- Carries motors, cell and circuit board of a palm-sized indoor quadcopter; 200,000 a year.
- Datum: floor, mid-aircraft, nose −y; mm.
- Four motors, Ø6 × 12, upright at (±18.5, ±18.5), underside z 7.7. Each needs cooling air; two Ø0.45 leads run inward to the board.
- Cell: 15 × 18.6 × 7.5, centred, underside z 6.8.
- Board: 18.4 × 19.8, diagonal arms 3.8 wide to radius 16; underside z 15.65, Ø1.2 holes at (±9.45, ±9.45); tail 9.2 wide to y 13.6, switch 6.7 × 1.4 beneath, knob outside.
- Upper shell: seam z 16.5; Ø2.6 bosses at (±13.06, ±13.06) end at z 15.3, taking 1.2 × 3 screws from below. Posts over the board's four holes press on the board; Ø1.2 holes in them, up to z 18.5, take locating pins.
- Headlight: Ø3 along y at seam height; Ø3.8 flange, y −10.7 to −9.7.
- Rubber feet under the motors: shoulder z 1.4, stem Ø2 × 1.4, barb Ø2.5 × 1.1.
- Load: 12.5 N up through each foot.
- Tools open straight, without slides.

Everything hangs on four motor seats that must keep their size, so I mould the shell in PP, which takes up no water. Belly and arms are 1 mm thick, with 0.8 mm under the cell and 0.6 mm at the screw heads.

- **Motors:** a shoulder at z 7.7 and a 6.05 mm bore with eight crush ribs at 5.9 mm. The ribs yield, so the 0.7 mm pod wall is not stretched.
- **Cooling:** four slots per pod, 7 mm high. The mould halves meet in them on a 3° cone, which avoids slides.
- **Leads:** a funnel beside each motor, then two 0.6 mm lanes around a guard that keeps them off the screw boss.
- **Board:** pillars with 1 mm pins, 0.1 mm clear all round in its holes.
- **Feet:** a 1.9 mm throat opens into a hollow leg, leaving a ledge for the barb.

The foot load puts 12.5 × 7.7 = 96 N·mm into each arm at the screw. Without keels, the screw head's hole leaves the lower arm a section modulus of about 2.3 mm³: 96 / 2.3 = 42 MPa alone, or about 21 MPa with the upper shell's arm taking half. PP yields near 25 MPa and bears about 8 MPa for long. By estimate, that is too much if it lasts, by more than twice.

So each arm has two keels under it, one on each side of the screw hole, which run into the belly. They are 1 mm thick at the top and, with draft, about 0.75 mm at the foot, and reach down to z 8, nearly 6 mm below the arm. The 2.9 mm between them lets the screw and its driver through. So far apart they would barely touch the pod's web, so a bridge ties them to it, clear of the cooling slots. The keels raise the modulus at the screw to about 20 mm³, and 96 / 20 = 5 MPa even if the lower arm carries it all. Where the arm meets the belly, 12.8 mm from the motor's axis, the moment is greater, 12.5 × 12.8 = 160 N·mm; the modulus there becomes about 22 mm³, and 160 / 22 = 7 MPa. The four pairs add about 0.35 g.

CAD program (CadQuery, mm):

```python
"""Lower shell."""

import math
import cadquery as cq

MOTOR_PITCH = 37
SEAM = 16.5  # height of the joint between the shells
WALL = 1
DRAFT = 1
ROOT = 0.25  # radius of the inside corners
FIT, PLAY = 0.2, 0.1  # clearance of moulded pieces; of close seats and of bought parts
ARM = MOTOR_PITCH / math.sqrt(2)  # from the middle to a motor's axis
CORNERS = {"front left": -45, "front right": -135, "rear right": 135, "rear left": 45}  # bearing of each arm
SEAM_ROW = (SEAM, 10.6, 11.9, 4.1, 6.7, 14.1, 13.9, 28, 3.4)
BELLY_ROWS = (
    SEAM_ROW,
    (15.6, 10.5, 11.8, 4.3, 6.7, 13.9, 13.8, 27.5, 3.3),
    (14.6, 10.3, 11.6, 5, 6.6, 13, 13.2, 26, 2.9),
    (13.7, 10, 11.4, 6.2, 6.4, 11.8, 12, 19.5, 2.7),
    (13, 9.8, 11.3, 8, 6, 10.4, 10.6, 13.8, 2.6),
    (12, 9.6, 11.2, 11, 5, 8.5, 8.5, 11.5, 2.4),
    (10, 9.4, 11, 14, 4.5, 7, 7, 9, 2),
    (7.2, 9.3, 10.9, 14, 4.2, 6.3, 6.3, 8.3, 2),
    (6.1, 9.2, 10.8, 14, 4, 6, 6, 8, 2),
    (6, 8.2, 9.8, 14, 3.5, 5.5, 5.5, 7.5, 2),
)
BLEND = 12  # the higher, the tighter the blends between hull, spine and arms
NOSE_FULLNESS, TAIL_FULLNESS, ARM_FULLNESS = 2, 5, 3.5
SPINE_TAPER = 0.13  # the spine widens toward the tail
MOTOR_D = 6
FOOT_HEIGHT = 1.4
STEM_D = 2
STEM_GRIP = 0.1
STEM_LENGTH = 1.4
BARB_D = 2.5
LEG_END, LEG_TOP, LEG_EDGE = (1.95, FOOT_HEIGHT), (2.1, 6.2), 0.25
POD_FOOT, POD_TOP, SHOULDER_BLEND = (3.7, 7.2), (3.8, 14.7), 0.8
RIM_UNDER, RIM_BULGE, RIM = (4, POD_TOP[1]), (4.2, 15.5), (4.35, SEAM)
MOTOR_SEAT = 7.7  # height of the shoulder that the motor stands on, and of the slots' sills
MOTOR_GRIP, GRIP_LENGTH, POD_BORE, POD_MOUTH_D = 0.1, 2.9, (6.05, 6.2), 6.6
CRUSH_WIDTH, CRUSH_RAMP, CRUSH_SPREAD = 0.4, 0.6, 21  # two ribs on each stave, so many degrees from its middle
BARB_LEDGE = FOOT_HEIGHT + STEM_LENGTH
LEG_BORE, LEG_BORE_TOP, SEAT_INSIDE = ((BARB_D + PLAY) / 2, BARB_LEDGE), (1.35, 7.1), (1.9, MOTOR_SEAT)
SLOT_WIDTH, SLOT_INSIDE, SLOT_DRAFT = 1.8, 2.2, 0.6  # at the top, outside and inside the pod
SILL_RADIUS, SHUT_OFF = 3.1, 3  # the sills stand back, so that the mould's halves meet in the slots at this angle
WEB_EDGE, WEB_WIDTHS, WEB_CORNER = ((0.9, 5.5), (4.3, 7.7), (6.1, 15.2)), (2.9, 3.3), 1.2  # reach from the motor's axis, z; at foot and top
CHANNEL_EDGE, CHANNEL_WIDTHS = ((3.2, MOTOR_SEAT), (4, 8.8), (5.3, SEAM)), (1.5, 2.3)  # a funnel that takes the motor's leads and so clocks it
SCREW_AT = 7.7
SCREW_HEAD_D = 2.3
SCREW_SEAT, SEAT_THICKNESS, SEAT_LENGTH = 14.7, 0.6, 4.4
BOSS_D = 2.6
CLEARANCE_D = 1.5
POST_AT = 12.8
PILLAR_D = 2
PIN_D = 1
PIN_TOP = 17.1
RIB = 0.7
GUARD_WIDTH, GUARD_CORNER, GUARD_GAP, GUARD_TOP = 3.1, 0.9, 1.5, SEAM - PLAY  # keeps the leads off the screw boss
LANE_WIDTH, LANE_FLARE = 0.6, (3.6, 6)  # a groove for one lead on each side of the guard; from where to where they spread
LANE_FLOOR = SCREW_SEAT + SEAT_THICKNESS
KEEL_FROM, KEEL_TO, KEEL_FOOT = 4, 16, 8  # reach from the motor's axis, clear of the slots and into the belly's wall; z of the lower edge
KEEL_WIDTH, KEEL_GAP, KEEL_BRIDGE = 1, 2.9, 1.2  # at the top; the gap lets the screw and its driver through
BED, BED_CORNER, BED_WALL, BED_SLOPE = (13.6, 18.9), 0.8, 0.8, 12
CELL_Z = BELLY_ROWS[-1][0] + BED_WALL
LAMP_D, LAMP_LENGTH, LAMP_FLANGE_D, LAMP_FLANGE, LAMP_TIP = 3, 5.2, 3.8, 1, -14.9
LAMP_LEG = 0.5
LAMP_Y = LAMP_TIP + LAMP_LENGTH
BOARD_THICKNESS = 0.6
BOARD_TAIL = (9.2, 13.6)
BOARD_TOP = SEAM - LAMP_LEG / 2
BOARD_Z = BOARD_TOP - BOARD_THICKNESS
SWITCH = (6.7, 2.6, 1.4)
WINDOW_FROM = 9.5
PODS = {
    name: cq.Location((0, 0, 0), (0, 0, 1), bearing) * cq.Location((ARM, 0, 0), (0, 0, 1), 180)
    for name, bearing in CORNERS.items()
}  # x points inward


def pairwise(items):
    return zip(items, items[1:])


def bisect(rising, value):
    """How many of the rising numbers do not exceed the value."""
    return sum(v <= value for v in rising)


def between(a, b, t):
    return tuple(u + (v - u) * t for u, v in zip(a, b))


def spaced(items, steps, count):
    """count + 1 items at even distances along a chain whose links are steps long."""
    run = [0]
    for step in steps:
        run.append(run[-1] + step)
    marks = [(min(bisect(run, s := run[-1] * k / count), len(steps)) - 1, s) for k in range(count + 1)]
    return [between(items[i], items[i + 1], (s - run[i]) / steps[i]) for i, s in marks]


def faired(rows):
    """The rows with the corners between them rounded off."""
    for _ in range(4):
        rows = [rows[0], *(between(a, b, t) for a, b in pairwise(rows) for t in (0.25, 0.75)), rows[-1]]
    return rows


def inset(rows, wall):
    """The rows of a shell's inner face."""
    depths = [abs(row[0] - SEAM) for row in rows]

    def row_at(depth):
        i = min(bisect(depths, depth), len(rows) - 1)
        return between(rows[i - 1], rows[i], (depth - depths[i - 1]) / (depths[i] - depths[i - 1]))

    inner = []
    for depth in (d * (1 - wall / depths[-1]) for d in depths):
        near = [(row_at(depth + wall * math.sin(t)), wall * math.cos(t)) for t in map(math.radians, range(0, 91, 3))]
        sizes = [min(row[i] - less for row, less in near) for i in range(len(SEAM_ROW))]
        inner.append((row_at(depth)[0], *sizes[1:3], row_at(depth + wall / 2)[3], *sizes[4:]))
    return inner


def oval(angle, along, across, fullness):
    """Radius of an ellipse (fullness 2) or of a fuller figure."""
    return (abs(math.cos(angle) / along) ** fullness + abs(math.sin(angle) / across) ** fullness) ** (-1 / fullness)


def contour(row, bearings):
    """Points on a level section of the body, at those bearings from its middle."""
    z, side, end, fullness, spine, nose, tail, reach, arm = row
    points = []
    for a in bearings:
        wide = spine * (1 + SPINE_TAPER * math.sin(a))
        radii = (oval(a, side, end, fullness),
                 oval(a, wide, tail, TAIL_FULLNESS) if a > 0 else oval(a, wide, nose, NOSE_FULLNESS),
                 oval(abs(a) - math.pi / 4, reach, arm, ARM_FULLNESS))
        r = sum(v ** BLEND for v in radii) ** (1 / BLEND)
        points.append((r * math.cos(a), r * math.sin(a), z))
    return points


def hull(rows, wall=0):
    """The body on one side of the seam, skinned over its sections; with a wall, the room in it."""
    rows = inset(faired(rows), wall) if wall else faired(rows)
    steps = [math.hypot(b[0] - a[0], b[1] - a[1], (b[7] - a[7]) / 3) for a, b in pairwise(rows)]
    fine = [math.radians(k / 4) for k in range(-360, 361)]
    lengths = [math.dist(p, q) for p, q in pairwise(contour(SEAM_ROW, fine))]
    bearings = [a for a, in spaced([(a,) for a in fine], lengths, 140)]
    points = [[cq.Vector(*p) for p in contour(row, bearings)] for row in spaced(rows, steps, 48)]
    left = cq.Face.makeSplineApprox(points, tol=0.03, minDeg=3)
    sides = [left, left.mirror("YZ")]
    ends = [
        cq.Face.makeFromWires(cq.Wire.assembleEdges([cq.Workplane(obj=side).edges(end).val() for side in sides]))
        for end in ("<Z", ">Z")
    ]
    return cq.Workplane(obj=cq.Solid.makeSolid(cq.Shell.makeShell([*sides, *ends])).fix())


def on_arms(part):
    """The part in its place on each of the four arms."""
    return cq.Workplane().newObject([part.val().moved(place) for place in PODS.values()])


def rectangle(width, depth, middle, corner=0):
    """A level outline about its middle, with rounded corners if wanted."""
    outline = cq.Workplane(origin=middle).rect(width, depth).val()
    return outline.fillet2D(corner, outline.Vertices()) if corner else outline


def drafted(outline, height, taper):
    """A prism on a level outline, up or down; it narrows away from the outline if the taper is positive."""
    end = outline.offset2D(-abs(height) * math.tan(math.radians(taper)), "intersection")[0]
    return cq.Workplane(obj=cq.Solid.makeLoft([outline, end.moved(cq.Location((0, 0, height)))], True))


def crossed(slot):
    """Two slots through a motor's axis, square to each other."""
    return slot.rotate((0, 0, 0), (0, 0, 1), 45).union(slot.rotate((0, 0, 0), (0, 0, 1), -45))


def turned(*points):
    """A solid of revolution about z, from the points (radius, z) of its half section, closed along the axis."""
    return (
        cq.Workplane("XZ")
        .polyline([(0, points[0][1]), *points, (0, points[-1][1])])
        .close()
        .revolve(360, (0, 0), (0, 1))
    )


def fin(edge, widths, corner):
    """A fin that reaches inward from a motor's axis to its edge (reach, z), widens from its foot to its top, and is rounded along that edge."""
    foot, top = edge[0][1], edge[-1][1]
    front = (
        cq.Workplane("YZ")
        .polyline([(-widths[0] / 2, foot), (widths[0] / 2, foot), (widths[1] / 2, top), (-widths[1] / 2, top)])
        .close()
        .extrude(edge[-1][0] + corner)
    )
    return (
        cq.Workplane("XZ")
        .polyline([(0, foot), *edge, (0, top)])
        .close()
        .extrude(widths[1], both=True)
        .intersect(front)
        .edges()
        .filter(lambda e: e.Center().x > PLAY and foot + PLAY < e.Center().z < top - PLAY)
        .fillet(corner)
    )


def crush_ribs(grip_d, start, end, angles):
    """Ribs along a bore that yield to what is pressed in, so that the wall is not stretched; each has a ramp beyond its end."""
    tip, back = grip_d / 2, grip_d / 2 + 0.15
    rib = (
        cq.Workplane("XZ")
        .polyline([(tip, start), (tip, end), (back, end + CRUSH_RAMP), (back, start)])
        .close()
        .extrude(CRUSH_WIDTH / 2, both=True)
        .val()
    )
    return cq.Workplane().newObject([rib.moved(cq.Location((0, 0, 0), (0, 0, 1), angle)) for angle in angles])


def lamp_seat():
    """The hole in the nose, and room behind it for the headlight's flange."""
    middle = (0, LAMP_Y, SEAM)
    flange = cq.Workplane("XZ", origin=middle).circle((LAMP_FLANGE_D + FIT) / 2).extrude(LAMP_FLANGE + FIT, both=True)
    return (
        cq.Workplane("XZ", origin=middle)
        .circle((LAMP_D + FIT) / 2)
        .extrude(LAMP_LENGTH)
        .union(flange)
        .edges(cq.selectors.RadiusNthSelector(-1))
        .fillet(ROOT)
    )


def tail_window(width, start, level):
    """A notch from y = start out through the tail. It is width wide at that level, and opens toward the seam."""
    return (
        drafted(rectangle(width, 7, (0, start + 7 / 2, level)), SEAM - level, -DRAFT)
        .faces("<Z")
        .edges("|Y")
        .fillet(ROOT)
    )


def pod():
    """Leg, motor pod and rim, with the web that hides the leads."""
    return (
        cq.Workplane("XZ")
        .polyline([(0, FOOT_HEIGHT), LEG_END, LEG_TOP, POD_FOOT, POD_TOP, RIM_UNDER])
        .threePointArc(RIM_BULGE, RIM)
        .lineTo(0, SEAM)
        .close()
        .revolve(360, (0, 0), (0, 1))
        .edges()
        .filter(lambda e: e.geomType() == "CIRCLE" and LEG_TOP[1] - PLAY < e.Center().z < POD_FOOT[1] + PLAY)
        .fillet(SHOULDER_BLEND)
        .faces("<Z")
        .edges()
        .fillet(LEG_EDGE)
        .union(fin(WEB_EDGE, WEB_WIDTHS, WEB_CORNER))
    )


def keels():
    """Two keels under an arm, which carry the foot's load past the screw's hole into the belly, and a bridge that ties them to the pod's web."""
    length, middle = KEEL_TO - KEEL_FROM, (KEEL_FROM + KEEL_TO) / 2
    block = rectangle(length, KEEL_GAP + 2 * KEEL_WIDTH, (middle, 0, LANE_FLOOR))
    gap = rectangle(length, KEEL_GAP, (middle + KEEL_BRIDGE, 0, LANE_FLOOR))
    return drafted(block, KEEL_FOOT - LANE_FLOOR, DRAFT).cut(drafted(gap, KEEL_FOOT - LANE_FLOOR, -DRAFT))


def shut_off():
    """The cone on which the slots pass from the outside of the mould to its core; above them it runs on inside the rim."""
    slope = math.tan(math.radians(SHUT_OFF))
    foot, lintel = ((SILL_RADIUS + slope * (z - MOTOR_SEAT), z) for z in (LEG_TOP[1], POD_TOP[1]))
    return turned(foot, lintel, (lintel[0] + 0.03, SEAM))


def pod_slots():
    """The outer part of the four slots, which opens downward."""
    slot = drafted(rectangle(2 * RIM[0], SLOT_WIDTH, (0, 0, POD_TOP[1])), LEG_TOP[1] - POD_TOP[1], -SLOT_DRAFT)
    return crossed(slot).cut(shut_off())


def pod_room():
    """Ribbed motor seat, hollow leg with the ledge for the foot's barb, the inner part of the slots, and the channel for the leads."""
    slot = drafted(rectangle(2 * RIM[0], SLOT_INSIDE, (0, 0, SEAM)), MOTOR_SEAT - SEAM, SLOT_DRAFT)
    bore = (
        turned(LEG_BORE, LEG_BORE_TOP, SEAT_INSIDE, (POD_BORE[0] / 2, MOTOR_SEAT), (POD_BORE[1] / 2, RIM_BULGE[1]), (POD_MOUTH_D / 2, SEAM))
        .edges()
        .filter(lambda e: e.geomType() == "CIRCLE" and abs(e.Center().z - LEG_BORE_TOP[1]) < PLAY)
        .fillet(ROOT)
    )
    angles = [stave + side * CRUSH_SPREAD for stave in range(0, 360, 90) for side in (1, -1)]
    return (
        crossed(slot)
        .intersect(shut_off())
        .union(bore)
        .cut(crush_ribs(MOTOR_D - MOTOR_GRIP, MOTOR_SEAT, MOTOR_SEAT + GRIP_LENGTH, angles))
        .union(fin(CHANNEL_EDGE, CHANNEL_WIDTHS, ROOT))
    )


def arm_fittings():
    """What stands in one lower arm: the screw's seat, the pillar under the board, and a rib between them."""
    rib_from = SCREW_AT + SEAT_LENGTH / 2
    rib = (
        cq.Workplane(origin=((rib_from + POST_AT) / 2, 0, BOARD_Z))
        .rect(POST_AT - rib_from, RIB)
        .extrude(-3)
    )
    pillar = turned((PILLAR_D / 2 + 0.1, BOARD_Z - 4), (PILLAR_D / 2, BOARD_Z)).translate((POST_AT, 0, 0))
    return (
        cq.Workplane(origin=(SCREW_AT, 0, LANE_FLOOR))
        .rect(SEAT_LENGTH, 8)
        .extrude(-3)
        .union(rib)
        .union(pillar)
    )


def lead_lanes():
    """The floor on which a motor's two leads part, pass the screw and reach the underside of the board."""
    side, end = GUARD_WIDTH / 2 + LANE_WIDTH, SCREW_AT + SEAT_LENGTH / 2
    half = [(LANE_FLARE[0], 1), (LANE_FLARE[1], side), (end, side)]
    points = half + [(x, -y) for x, y in reversed(half)]
    outline = cq.Wire.makePolygon([cq.Vector(x, y, LANE_FLOOR) for x, y in points], close=True)
    return drafted(outline, SEAM - LANE_FLOOR, -DRAFT)


def boss_guard():
    """Two cheeks between the lanes; the upper shell's boss goes down between them, out of the leads' reach."""
    middle = (SCREW_AT, 0, LANE_FLOOR)
    boss = turned(((BOSS_D + FIT) / 2, LANE_FLOOR), ((BOSS_D + FIT) / 2 + 0.1, SEAM)).translate((SCREW_AT, 0, 0))
    gap = cq.Workplane(origin=middle).rect(GUARD_GAP, 2 * GUARD_WIDTH).extrude(SEAM - LANE_FLOOR)
    return (
        drafted(rectangle(SEAT_LENGTH, GUARD_WIDTH, middle, GUARD_CORNER), GUARD_TOP - LANE_FLOOR, DRAFT)
        .cut(boss)
        .cut(gap)
    )


def lower_skin():
    return hull(BELLY_ROWS).union(on_arms(pod())).union(on_arms(keels()))


def lower_room():
    """All that is hollow in the lower shell and opens upward. The belly's smooth walls flare toward the seam and lead the cell to its bed."""
    return (
        hull(BELLY_ROWS, WALL)
        .cut(on_arms(arm_fittings()))
        .union(on_arms(lead_lanes()))
        .cut(on_arms(boss_guard()))
        .union(on_arms(pod_room()))
        .union(drafted(rectangle(*BED, (0, 0, CELL_Z), BED_CORNER), 1.2, -BED_SLOPE))
        .union(lamp_seat())
        .union(tail_window(SWITCH[0] + 2 * FIT, WINDOW_FROM, BOARD_Z - SWITCH[2] - PLAY))
        .union(tail_window(BOARD_TAIL[0] + 2 * FIT, WINDOW_FROM - FIT, BOARD_Z - 2 * FIT))
    )


def lower_holes():
    """What opens downward: the slots, the sunk screw holes, and the throats for the feet, which lead through into the hollow legs."""
    head, throat = (SCREW_HEAD_D + FIT) / 2, (STEM_D - STEM_GRIP) / 2
    screw_hole = turned(
        (head + 0.15, SCREW_SEAT - 2),
        (head, SCREW_SEAT),
        (CLEARANCE_D / 2, SCREW_SEAT),
        (CLEARANCE_D / 2, LANE_FLOOR),
    ).translate((SCREW_AT, 0, 0))
    one = (
        turned((throat + 0.25, FOOT_HEIGHT), (throat, FOOT_HEIGHT + 0.35), (throat, BARB_LEDGE))
        .union(pod_slots())
        .union(screw_hole)
    )
    return on_arms(one)


def lower_pins():
    """The pins on the pillars, which locate board and upper shell"""
    return on_arms(
        cq.Workplane(origin=(POST_AT, 0, BOARD_Z))
        .circle(PIN_D / 2)
        .extrude(PIN_TOP - BOARD_Z)
        .faces(">Z")
        .edges()
        .chamfer(0.15)
    )


def make_lower_shell():
    return lower_skin().cut(lower_room()).cut(lower_holes()).union(lower_pins())


result = make_lower_shell()
```
